We need the piece that closes the outlet side of a three-fan server module. Sizes are in mm: x from fan 1's axis, z from the floor, depth inward from the outer face.

It drops into a rebate 7 deep, x -33 to 192.5 and z 1.5 to 72; left of x -19 the floor steps up by 4.5. Its lower left and upper right corners have a radius of 5.5. The lip round it is 1.5 thick and can flex 0.6. It has windows 6.5 wide, from depth 1.8 to 4.8: on top at x -19, 34.5, 101 and 178.5; below at -8 and the same other three.

Fan outlets, 57 bore, are at x 0, 67.5 and 160, z 39.5. Each has soft foam with its face at depth 8, to be pressed in by 1. Partitions at x 33.75, 100 and 127.5 reach depth 8 down to z 9.5. Leads cross under them, deeper than 10.9, and must stay there.

A hand may press with 30 N; a 12 mm finger must not pass. It must come off for repair. V-0, 20,000 a year.

The cover has to seal three outlets, guard them and still come off, so it is a snap-in moulding in PC-ABS V0.

A 1.8 mm plate has a 1.3 mm skirt that locates it in the rebate. Eight hooks, 5.5 wide, catch by 0.6. Their square catch faces lie in the plane of the plate's inner face. The mould parts there and needs no slides. The foam's pressure keeps the hooks against the windows' edges.

A round duct behind each guard reaches depth 9, which gives the 1 mm of squeeze. The guard bars are 1.8 wide but 3.6 deep, for stiffness with little blockage. The widest gap is 8.6 mm, so the finger stays out.

Three fins reach depth 10 and shut the leads in without touching them. Along the lower edge, three notches 8 wide and 3 deep take a blade to prise the cover off.

The part in FreeCAD (millimetres):

```python
"""Rear cover. x and z are as in the brief; y runs from the module's front to the cover's outer face at y = 54, so depth = 54 - y."""

import math
import FreeCAD as App
import Part
from FreeCAD import Vector

HEIGHT, DEPTH = 73.5, 54
LEFT, RIGHT = -34.5, 194  # ends of the fan box
CORNER = 7
STEP_Z, STEP_X, FLOOR_X = 4.5, -24.5, -19  # the floor steps down to a channel for the leads
FRONT = 3
DRAFT = 1
RIB_DRAFT = 0.5
FAN_X, AXIS_Z = (0, 67.5, 160), 39.5
PARTITION_X = ((FAN_X[0] + FAN_X[1]) / 2, FAN_X[1] + 32.5, FAN_X[2] - 32.5)
LIP, SEAT_Y = 1.5, 47  # rebate for the cover
WINDOW_X = (-19, 34.5, 101, 178.5)
FLOOR_WINDOW_X = (-8, *WINDOW_X[1:])
OPENING = 57
DISC_R, RING_R = 13.7, 23.2
BAR_LAND = 0.4
SWIRL_START, SWIRL_R, SWIRL_ANGLE = DISC_R - 0.1, 30.5, 80  # a rib's arc starts just inside the disc's rim
FAN_T = 38
COLLAR_T = 2
FAN_Y = FRONT + COLLAR_T
FAN_BACK = FAN_Y + FAN_T
GASKET_T, GASKET_SQUEEZE = 3, 1
COVER_T, COVER_RIB, COVER_PLAY = 1.8, 1.3, 0.2
COVER_BAR, COVER_GUARD = 1.8, 3.6  # width and depth of its guards' bars
COVER_Y = DEPTH - COVER_T
HOOK_W, HOOK_L, HOOK_LAND, HOOK_CATCH = 5.5, 2.6, 0.6, 0.6
KEEPER_Z, KEEPER_Y = (2.8, 9), 44  # fins that shut the leads in under the partitions
PRY, PRY_DEEP = (8, 1), 3  # notches for a blade, between the floor's hooks
PRY_X = [(a + b) / 2 for a, b in zip(FLOOR_WINDOW_X, FLOOR_WINDOW_X[1:])]
FAN_AT = [(x, AXIS_Z) for x in FAN_X]


def lean(length, angle=DRAFT):
    return length * math.tan(math.radians(angle))


def box_solid(inset, y, length, angle=DRAFT):
    """The box's outline moved in by inset, from y toward the front; it narrows by the angle, with an arc at the inner corner."""
    corners = [(LEFT, HEIGHT, 0), (LEFT, STEP_Z, CORNER), (STEP_X, STEP_Z, 0), (FLOOR_X, 0, 4), (RIGHT, 0, 0), (RIGHT, HEIGHT, CORNER)]
    points = [Vector(x, y, z) for x, z, _ in corners]
    normals = [Vector(p.z - q.z, 0, q.x - p.x).normalize() for p, q in zip(points, points[1:] + points[:1])]
    shift, forward = lean(abs(length), angle), Vector(0, -length, 0)
    near, far, faces = [], [], []  # each corner's start, middle and end

    for i, point in enumerate(points):
        radius = corners[i][2]
        a, b = normals[i - 1], normals[i]
        mitre = (a + b) * (1 / (1 + a.dot(b)))
        if radius or a.cross(b).y > 0:
            centre = point + mitre * max(radius, inset)
            radius = max(radius - inset, 0)
            spokes = (a, (a + b).normalize(), b)
            near.append([centre - n * radius for n in spokes])
            far.append([centre - n * (radius - shift) + forward for n in spokes])
            if radius or shift:
                side = Part.makeLine(near[i][0], far[i][0])
                faces.append(side.revolve(centre, a.cross(b), math.degrees(a.getAngle(b))))
        else:
            near.append([point + mitre * inset] * 3)
            far.append([point + mitre * (inset + shift) + forward] * 3)

    for i in range(len(points)):
        start = near[i - 1][2]
        faces.append(Part.Face(Part.makePolygon([start, near[i][0], far[i][0], far[i - 1][2], start])))
    for turns in (near, far):
        edges = []
        for i, (start, middle, end) in enumerate(turns):
            edges.append(Part.makeLine(turns[i - 1][2], start))
            if (end - start).Length > 1e-6:
                edges.append(Part.Arc(start, middle, end).toShape())
        faces.append(Part.Face(Part.Wire(edges)))
    return Part.makeSolid(Part.Shell(faces))


def block(x, z, width, height, y, length, angle=DRAFT):
    """A block centred on x and z, from y toward the front, where it is narrower."""
    w, h, i = width / 2, height / 2, lean(length, angle)
    return Part.makeWedge(x - w + i, y - length, z - h + i, z - h, x - w, x + w - i, y, z + h - i, z + h, x + w)


def drum(x, z, radius, y, length, angle=DRAFT):
    """A round block from y toward the front, or toward the back if length is negative."""
    deep = abs(length)
    return Part.makeCone(radius, radius - lean(deep, angle), deep, Vector(x, y, z), Vector(0, -length, 0))


def bearing(bar, radius):
    """The angle at which a guard's first rib crosses a radius."""
    offset = SWIRL_R + bar / 2 - SWIRL_START
    return math.degrees(math.acos((SWIRL_R**2 - radius**2 - offset**2) / (2 * offset * radius)))


def guard(bar, deep, reach):
    """Disc, ring and four swirled ribs about z, their rounded face at z = 0; the ribs end at the radius reach."""
    radius = (bar - BAR_LAND) / 2
    origin, axis = Vector(0, 0, 0), Vector(0, 0, 1)

    def round_top(solid):
        rims = [e for e in solid.Edges if e.BoundBox.ZMin > -radius and isinstance(e.Curve, Part.Circle)]
        return solid.makeFillet(radius, rims)

    def sweep(r, angle):
        top, foot = bar / 2, bar / 2 + lean(deep)
        section = [(r - foot, -deep), (r + foot, -deep), (r + top, 0), (r - top, 0), (r - foot, -deep)]
        face = Part.Face(Part.makePolygon([Vector(x, 0, z) for x, z in section]))
        return round_top(face.revolve(origin, axis, angle))

    rib = sweep(SWIRL_R, SWIRL_ANGLE).translated(Vector(SWIRL_START - bar / 2 - SWIRL_R, 0, 0))
    # the seams of the ring and the disc lie under a rib
    ring = sweep(RING_R, 360).rotated(origin, axis, bearing(bar, RING_R))
    disc = round_top(Part.makeCone(DISC_R + lean(deep), DISC_R, deep, Vector(0, 0, -deep)))
    grille = disc.rotated(origin, axis, bearing(bar, DISC_R - radius)).fuse(ring)
    for turn in (0, 90, 180, 270):
        grille = grille.fuse(rib.rotated(origin, axis, turn))
    return grille.common(Part.makeCylinder(reach, 3 * deep, Vector(0, 0, -1.5 * deep))).removeSplitter()


edge, skirt = LIP + COVER_PLAY, COVER_Y - SEAT_Y - COVER_PLAY
cover = box_solid(edge, COVER_Y, -COVER_T, 0)
cover = cover.fuse(box_solid(edge, COVER_Y, skirt))
cover = cover.cut(box_solid(edge + COVER_RIB, COVER_Y - skirt, -skirt))

# A duct behind each fan, which presses into its gasket and is tied to the skirt by ribs, and its guard
duct, bore, outer = COVER_Y - FAN_BACK - GASKET_T + GASKET_SQUEEZE, OPENING / 2, OPENING / 2 + COVER_RIB
cover = cover.multiFuse(
    [block(x, HEIGHT / 2, COVER_RIB, HEIGHT - 2 * edge - COVER_RIB, COVER_Y, skirt) for x in FAN_X]
)
cover = cover.multiFuse([drum(x, z, outer, COVER_Y, duct) for x, z in FAN_AT])
for length in (duct, -duct):
    for x, z in FAN_AT:
        hole = drum(x, z, bore, DEPTH - COVER_GUARD, length, -DRAFT)
        # its seam meets a rib of the guard
        cover = cover.cut(hole.rotated(Vector(x, 0, z), Vector(0, 1, 0), bearing(COVER_BAR, bore)))
grille = guard(COVER_BAR, COVER_GUARD, (bore + outer) / 2).rotated(Vector(0, 0, 0), Vector(1, 0, 0), -90)
for x, z in FAN_AT:
    cover = cover.fuse(grille.translated(Vector(x, DEPTH, z)))
for x, z in FAN_AT:
    cover = cover.cut(
        drum(x, z, DISC_R - COVER_BAR, DEPTH - COVER_GUARD, COVER_T - COVER_GUARD)
    )  # the discs are cored to the wall

# Keepers for the leads, and pry notches with a pad behind each
cover = cover.multiFuse(
    [
        block(x, sum(KEEPER_Z) / 2, COVER_RIB, KEEPER_Z[1] - KEEPER_Z[0], COVER_Y, COVER_Y - KEEPER_Y, RIB_DRAFT)
        for x in PARTITION_X
    ]
)
cover = cover.multiFuse(
    [
        block(
            x,
            edge + COVER_RIB + PRY[1] / 2,
            PRY[0] + 2 * COVER_RIB,
            PRY[1] + COVER_PLAY,
            COVER_Y,
            PRY_DEEP - COVER_T + COVER_RIB,
        )
        for x in PRY_X
    ]
)
for x in PRY_X:
    cover = cover.cut(block(x, LIP + COVER_PLAY, PRY[0], 2 * PRY[1], DEPTH, PRY_DEEP))

# Hooks: a ramp toward the front, a square catch behind
hooks = []
for places, z, out in ((WINDOW_X, HEIGHT - edge, 1), (FLOOR_WINDOW_X, edge, -1)):
    root, tip = z - out * COVER_RIB / 2, z + out * (COVER_PLAY + HOOK_CATCH)
    profile = [
        (COVER_Y, root),
        (COVER_Y, tip),
        (COVER_Y - HOOK_LAND, tip),
        (COVER_Y - HOOK_L, z - out * 0.1),
        (COVER_Y - HOOK_L, root),
        (COVER_Y, root),
    ]
    for x in places:
        face = Part.Face(Part.makePolygon([Vector(x - HOOK_W / 2, py, pz) for py, pz in profile]))
        hooks.append(face.extrude(Vector(HOOK_W, 0, 0)))
cover = cover.multiFuse(hooks)

result = cover.removeSplitter()
Part.show(result)
```
